Job: tie a pair of upright tubes together and to the deck that they pass through, so that a robot's upper body doesn't sway.

The tubes are 20 mm square with 3 mm corners, and their centres are 80 mm apart. Zero is midway between them, on the deck's top face. The deck is 2 mm sheet. Its openings round the tubes are 25 mm square, so it doesn't touch them. Two M4 threads sit in the deck on the line between the tubes, 14 mm either side of zero.

The tubes push sideways with up to 150 N per pair. Their spacing and the deck's threads may each be a few tenths out. Two pairs per robot make 300 pieces a year. Indoor use.

The piece must grip two tubes closely, yet forgive the deck's position. A flat plate does both, laser-cut from 3 mm S235 so that it can be welded to the tubes.

Its two square windows are 20.3 mm, 80 apart, with 3 mm corners like the tubes. They hold the spacing during welding. The two screw holes are 5.5 mm for M4, which gives 0.75 mm of play all round before the screws are tightened.

The outline is 32 x 112. That leaves 5.85 mm of steel round each window, and the plate overlaps the deck's 25 mm openings by 3.5 mm, so it rests on the deck all round each tube.

The 150 N passes by friction under two screws. The corners have a radius of 5, and the plate is powder-coated with the frame.

The part in CadQuery (millimetres):

```python
"""Post brace. It holds two posts at their spacing and is screwed to the upper deck."""

import cadquery as cq

CLEAR = {3: 3.4, 4: 4.5, 5: 5.5, 6: 6.6, 8: 9}  # clearance holes, ISO 273
POST_Y = 40
POST = 20
POST_WALL = 1.5
BRACE, BRACE_SCREWS = (32, 112, 3), [(0, 14), (0, -14)]


posts = (
    cq.Workplane("XY")
    .pushPoints([(0, POST_Y), (0, -POST_Y)])
    .rect(POST + 0.3, POST + 0.3)
    .extrude(BRACE[2])
    .edges("|Z")
    .fillet(2 * POST_WALL)
)

brace = (
    cq.Workplane("XY")
    .box(*BRACE, centered=(True, True, False))
    .edges("|Z")
    .fillet(5)
    .cut(posts)
    .faces(">Z")
    .workplane(origin=(0, 0, 0))
    .pushPoints(BRACE_SCREWS)
    .hole(CLEAR[5])
)

result = brace
```
